We need the first pinion of a brush drive. It sits on a motor shaft of 3.175 mm h5, which stands 13 mm out of the motor's face; the motor's own boss takes up the first 3.5 mm. At the rear the shaft stands 1 mm out of its bearing, so that an anvil can back it while a part is pressed on its front. Measured from that face, the mating wheel lies between 4.9 and 9.9 mm. The wheel has 42 teeth of module 0.6 at 20°, shifted inward by 0.3 modules, and its axis is 16.2 mm away. The ratio is 3.5. The motor turns at up to about 5,300 rpm and gives 0.12 N m at its current limit. The fitter lowers the motor with the pinion on it and can't see the teeth meet. It runs in grease inside a closed gearbox. Two go into each product, 8,000 a year.

The ratio fixes 12 teeth, and 12 teeth at 20° are undercut unless they are shifted by 0.298 modules. I shift them out by 0.3, which also keeps the 16.2 mm centre distance with the given wheel.

The root circle is then 6.06 mm and leaves 1.45 mm of steel round the shaft. That is too thin for a key or a grub screw, so the pinion is pressed on. The bore is 3.16 mm H6, which makes it 0.002 to 0.015 mm tight on the h5 shaft. The loosest fit would grip with 0.4 N m if all of its 0.002 mm counted, but pressing flattens the two ground surfaces by about as much, so the press fit alone can slip at 0.12 N m. The pinion is therefore pressed on with a high-strength anaerobic retaining compound, put in the bore and not on the shaft, to keep it out of the motor's bearing. Bore and shaft are degreased first, and the compound cures for a day before the motor runs. At only 5 N/mm² over the joint's 66 mm² it holds 0.5 N m. The grip at the loosest fit is still to be tested.

16MnCr5 is hobbed and case-hardened for the fast teeth. The bore is then ground through the hard skin to the tough core, which bears the press fit. The pinion is 7 mm long and covers the 5 mm wheel at both ends. A 1 mm chamfer on the free end helps the teeth find their mesh.

The part in FreeCAD (millimetres):

```python
"""Motor pinion. z = 0 is its free end, 11 mm from the motor's face; z rises toward the motor, and the other end stops 4 mm from that face."""

import math
import FreeCAD as App
import Part
from FreeCAD import Vector

SIDES = (-1, 1)  # the two flanks of a tooth
STAGES = [(0.6, 12, 42), (0.8, 12, 40), (1, 14, 42)]  # module, pinion, wheel
SHIFT, BACKLASH = 0.3, 0.08  # pinions are shifted out and wheels in; backlash in modules, on each gear
PINION_H = 7
PINION_GRIP = 0.015  # at the tightest; the loosest fit leaves 0.002, so retaining compound goes in the bore
PINION_LEAD = 1
BORE_CHAMFER = 0.3
MOTOR_SHAFT_D = 3.175


def polar(r, angle):
    return Vector(r * math.cos(math.radians(angle)), r * math.sin(math.radians(angle)), 0)


PINION_BORE = MOTOR_SHAFT_D - PINION_GRIP


def gear_outline(module, teeth, shift):
    """Involute teeth of 20 degrees with round roots; one tooth points along x."""
    pressure, pitch = math.radians(20), 360 / teeth
    base, tip, root = module * teeth / 2 * math.cos(pressure), module * (teeth / 2 + 1 + shift), module * (teeth / 2 - 1.25 + shift)
    foot = root + module / 4

    def half(r):
        roll = math.acos(min(base / r, 1))
        return math.degrees((math.pi / 2 + 2 * shift * math.tan(pressure) - BACKLASH) / teeth + math.tan(pressure) - pressure - math.tan(roll) + roll)

    start = max(base, foot)
    radii = [start + (tip - start) * (k / 5) ** 1.5 for k in range(6)]
    edges = []
    for k in range(teeth):
        a = k * pitch
        for s in SIDES:
            flank = Part.BSplineCurve()
            flank.interpolate([polar(r, a + s * half(r)) for r in radii])
            edges.append(flank.toShape())
            if start > foot:
                edges.append(Part.LineSegment(polar(foot, a + s * half(start)), polar(start, a + s * half(start))).toShape())
        edges.append(Part.Arc(polar(tip, a - half(tip)), polar(tip, a), polar(tip, a + half(tip))).toShape())
        edges.append(Part.Arc(polar(foot, a + half(start)), polar(root, a + pitch / 2), polar(foot, a + pitch - half(start))).toShape())
    return Part.Face(Part.Wire(Part.sortEdges(edges)[0]))


def pinion_outline(stage):
    return gear_outline(STAGES[stage][0], STAGES[stage][1], SHIFT)


PINION_TIP_R = STAGES[0][0] * (STAGES[0][1] / 2 + 1 + SHIFT)

pinion = pinion_outline(0).extrude(Vector(0, 0, PINION_H))

# 45 degree lead on the teeth; the cone's seam lies in a gap between two teeth
lead = Part.makeCone(PINION_TIP_R - PINION_LEAD, PINION_TIP_R - PINION_LEAD + PINION_H, PINION_H)
lead.rotate(Vector(0, 0, 0), Vector(0, 0, 1), 180 / STAGES[0][1])
pinion = pinion.common(lead)

# bore, chamfered at the motor's end
pinion = pinion.cut(Part.makeCylinder(PINION_BORE / 2, PINION_H))
pinion = pinion.cut(Part.makeCone(PINION_BORE / 2, PINION_BORE / 2 + BORE_CHAMFER, BORE_CHAMFER, Vector(0, 0, PINION_H - BORE_CHAMFER)))

result = pinion
Part.show(result)
```
